A belt drive runs inside each arm of a flail, between an arm plate and a cover whose inner faces are 68 mm apart. This part closes the top and the front of that space against dust. Zero is the rotor axis, with x rearward and z up.

The closing wall at the rear ends at x 941, z 269, and the floor's underside is at z −155. The belt passes round the rotor at a radius of 137 mm, and a tension roller of 125 mm diameter turns at x 660, z 174. Keep 25 mm from both. Posts of 20 mm diameter stand at (30, 160), (350, 207), (675, 255) and (915, 250) and carry the cover's screws. An M20 × 1.5 breather goes in the top, 192 mm from the rear end. The front may strike the ground or stones. Make 40 a year.

I wrap the space with one strip, 68 mm wide, so that top and front have no joint where dust could enter. It is laser cut from 8 mm S355, bent, and welded to the arm plate.

From the rear end the strip runs almost level to x 712. There it turns by about 10° and follows the posts down toward the rotor, 3 to 4 mm outside them, which keeps the cover's screws close to its edge. Round the rotor it bends down with a 165 mm inner radius, nearly concentric with the belt, and runs to the floor. The belt has 29 mm of room at the closest place, and the tension roller about 30 mm.

The bend at the top of the front also glances off stones where a square corner would catch. The lower corner, where the strip meets the floor, stays square and could catch; the toe of the skid under the arm stands ahead of it and lower, and meets the ground first. The 8 mm wall takes the breather's thread directly. Its hole lies on the short level stretch, clear of the bend, so the breather's seat is flat. The strip is symmetrical across its width and fits either arm.

The part in FreeCAD (millimetres):

```python
"""Casing rim."""

import math
import FreeCAD as App
import Part
from FreeCAD import Vector

CASING_W, CASING_T, BREATHER_X = (1184, 1200, 1268, 1274), 8, 745
CASING_FLOOR, CASING_BEND = -155, (165, 100, 326)
CASING_TOP = ((937, 275), (712, 283), (-178, 150), (-198, CASING_FLOOR))
GLAND_D = 20


def polar(origin, radius, angle):
    return origin[0] + radius * math.cos(math.radians(angle)), origin[1] + radius * math.sin(math.radians(angle))


def heading(a, b):
    return math.degrees(math.atan2(b[1] - a[1], b[0] - a[0]))


def trace(skin, t, radii, depth=0):
    """The strip's line at a depth under the skin: its edges and its two ends."""
    first = last = Vector(*polar(skin[0], depth, heading(*skin[:2]) + 90), 0)
    edges = []
    for a, b, c, r in zip(skin, skin[1:], skin[2:], radii):
        way = heading(a, b)
        turn = (heading(b, c) - way) % 360
        back = (r + t) * math.tan(math.radians(turn / 2))
        centre = polar(polar(b, -back, way), r + t, way + 90)
        start, middle, end = [Vector(*polar(centre, r + t - depth, way - 90 + turn * part), 0)
                              for part in (0, 0.5, 1)]
        edges += [Part.LineSegment(last, start).toShape(), Part.Arc(start, middle, end).toShape()]
        last = end
    end = Vector(*polar(skin[-1], depth, heading(*skin[-2:]) + 90), 0)
    edges.append(Part.LineSegment(last, end).toShape())
    return edges, first, end


def section(skin, t, radii):
    """A bent strip: the corners of one skin, the thickness to the left of that skin, and the inner radius of each bend."""
    outer, outer_start, outer_end = trace(skin, t, radii)
    inner, inner_start, inner_end = trace(skin, t, radii, t)
    wire = Part.Wire(outer + [Part.LineSegment(outer_end, inner_end).toShape()]
                     + inner[::-1] + [Part.LineSegment(inner_start, outer_start).toShape()])
    face = Part.Face(wire)
    # Stand the profile up in the XZ plane
    face.rotate(Vector(0, 0, 0), Vector(1, 0, 0), 90)
    return face


Y = Vector(0, 1, 0)
CASING_DEPTH = CASING_W[2] - CASING_W[1]


def breather_seat():
    """On the casing's top, in the arms' plane."""
    slope = heading(*CASING_TOP[:2])
    (x, z), (out_x, out_z) = polar(CASING_TOP[0], CASING_TOP[0][0] - BREATHER_X, slope), polar((0, 0), 1, slope - 90)
    return Vector(x, 0, z), Vector(out_x, 0, out_z)


seat, out = breather_seat()
profile = section(CASING_TOP, CASING_T, (CASING_BEND[1], CASING_BEND[0]))
rim = profile.translated(Y * (-CASING_DEPTH / 2)).extrude(Y * CASING_DEPTH)
rim = rim.cut(Part.makeCylinder(GLAND_D / 2, CASING_T, seat, out * -1))

result = rim
Part.show(result)
```
